A rotary table turns on crossed rollers round a fixed inner ring, which also forms its cable passage of at least 55 mm. Heights count from that ring's free end. Forty-four rollers of 5 x 4.8 mm run on an 86 mm circle at 9 mm height, inside an outer ring of 87 mm bore. A lip seal for a 78 mm shaft touches at 2.6 mm and is pushed on over the free end. The housing's 78 H7 register takes the last 7 mm, up to its seat at 24.5 mm, with six M4 screws on a 71 mm circle. The ring bears 2,450 N of thrust together with 50 N m of tilt, about 310 N on the worst roller. Make 800 a year.

A roller load of 310 N puts about 1,100 MPa on the race, so the ring is 100Cr6. It is turned from tube, hardened at the race and the seal's track, and ground there.

The bore is 62 mm, which leaves an 8 mm wall to the 78 mm outside, enough for blind M4 threads 9.5 mm long. An 85 mm land, 8 mm wide, holds the 90 degree vee and keeps 1 mm from the outer ring. A relief 1 mm wide at the vee's point lets the grinding wheel run out, and so do undercuts 0.2 mm deep beside the land.

The free end tapers at 30 degrees over 1.5 mm, so that the seal's lip rides up without being cut. The foot is 0.02 mm under 78 mm and slips into its register.

The model, in CadQuery:

```python
"""Sleeve."""

from math import radians, sqrt, tan
import cadquery as cq

EDGE = 0.3  # broken edges
LEAD_IN = 0.5  # mouths of seats, ends of spigots
FIT = 0.02  # off the shaft of a register
UNDERCUT_W, UNDERCUT_DEPTH = 1.3, 0.2  # run-out for the grinding wheel at a shoulder
DRILL_POINT = 140
PITCH = {2.5: 0.45, 3: 0.5, 4: 0.7, 5: 0.8, 8: 1.25}
TAP_DRILL = {2.5: 2.05, 3: 2.5, 4: 3.3, 5: 4.2, 8: 6.8}
RACE_D, RACE_Z = 86, 12.5  # pitch circle, and its height over the table's output face, which lies SLEEVE_Z below this ring's free end
ROLLER_D = 5
RACE_DEPTH = ROLLER_D / sqrt(2)  # pitch circle to the point of each 90 degree vee
RACE_GAP = 1  # between the rings' lands
RELIEF_W, RELIEF_DEPTH = 1, 0.3  # run-out for the grinding wheel at the point of the vee
LIP_SLOPE = tan(radians(30))  # of the lead-ins that a lip rides up
BORE, SLEEVE_D, SLEEVE_H, SLEEVE_Z = 62, 78, 24.5, 3.5
SLEEVE_LEAD = 1.5  # for the inner seal's lip
SLEEVE_END_D = SLEEVE_D - 2 * SLEEVE_LEAD * LIP_SLOPE
LAND_D, LAND_W, LAND_FILLET = RACE_D - RACE_GAP, 8, 0.6
SLEEVE_CIRCLE = 71
SLEEVE_SCREWS = 6
SLEEVE_M = 4
SLEEVE_THREAD = 9.5


def drilled_depth(size, thread):
    """The tap drill goes two and a half pitches deeper than the thread."""
    return round(thread + 2.5 * PITCH[size], 1)


def turned(points):
    """A solid of revolution about Z from (radius, z) points."""
    return cq.Workplane("XZ").polyline(points).close().revolve(360, (0, 0, 0), (0, 1, 0))


def tapped_hole(size, thread, mouth=EDGE):
    """It ends in the drill's point."""
    drill, depth = TAP_DRILL[size], drilled_depth(size, thread)
    point = drill / 2 / tan(radians(DRILL_POINT / 2))
    return turned([(0, 0), (size / 2 + mouth, 0), (size / 2, -mouth), (size / 2, -thread),
                   (drill / 2, -thread), (drill / 2, -depth), (0, -depth - point)])


def rims(part, z, *diameters):
    """The round edges of these diameters at height z."""
    return [e for e in part.edges("%CIRCLE").vals()
            if abs(e.Center().z - z) < 1e-3 and any(abs(2 * e.radius() - d) < 1e-3 for d in diameters)]


def race(side, z):
    """The vee at height z with its relief, from the pitch circle outward (side 1) or inward (side -1)."""
    half = [(0, RACE_DEPTH), (RACE_DEPTH - RELIEF_W / 2, RELIEF_W / 2), (RACE_DEPTH + RELIEF_DEPTH, RELIEF_W / 2)]
    return [(RACE_D / 2 + side * r, z - side * h) for r, h in half] + [(RACE_D / 2 + side * r, z + side * h) for r, h in reversed(half)]


middle = RACE_Z - SLEEVE_Z
low, high, foot = middle - LAND_W / 2, middle + LAND_W / 2, SLEEVE_D - FIT
neck, ramp = SLEEVE_D - 2 * UNDERCUT_DEPTH, UNDERCUT_W - 2 * UNDERCUT_DEPTH

sleeve = turned([(BORE / 2, 0), (SLEEVE_END_D / 2, 0), (SLEEVE_D / 2, SLEEVE_LEAD), (SLEEVE_D / 2, low - UNDERCUT_W), (neck / 2, low - ramp), (neck / 2, low), (LAND_D / 2, low),
                 (LAND_D / 2, high), (neck / 2, high), (neck / 2, high + ramp), (foot / 2, high + UNDERCUT_W), (foot / 2, SLEEVE_H), (BORE / 2, SLEEVE_H)])
sleeve = sleeve.newObject(rims(sleeve, low, neck) + rims(sleeve, high, neck)).fillet(LAND_FILLET)
sleeve = sleeve.newObject(rims(sleeve, 0, BORE) + rims(sleeve, SLEEVE_H, BORE, foot)).chamfer(LEAD_IN)
sleeve = sleeve.newObject(rims(sleeve, low, LAND_D) + rims(sleeve, high, LAND_D)).chamfer(EDGE)
sleeve = sleeve.cut(turned(race(-1, middle)))

screw_hole = tapped_hole(SLEEVE_M, SLEEVE_THREAD).val()
sleeve = sleeve.cut(
    cq.Workplane("XY", origin=(0, 0, SLEEVE_H))
    .polarArray(SLEEVE_CIRCLE / 2, 0, 360, SLEEVE_SCREWS)
    .eachpoint(lambda loc: screw_hole.moved(loc), True)
)

result = sleeve
```
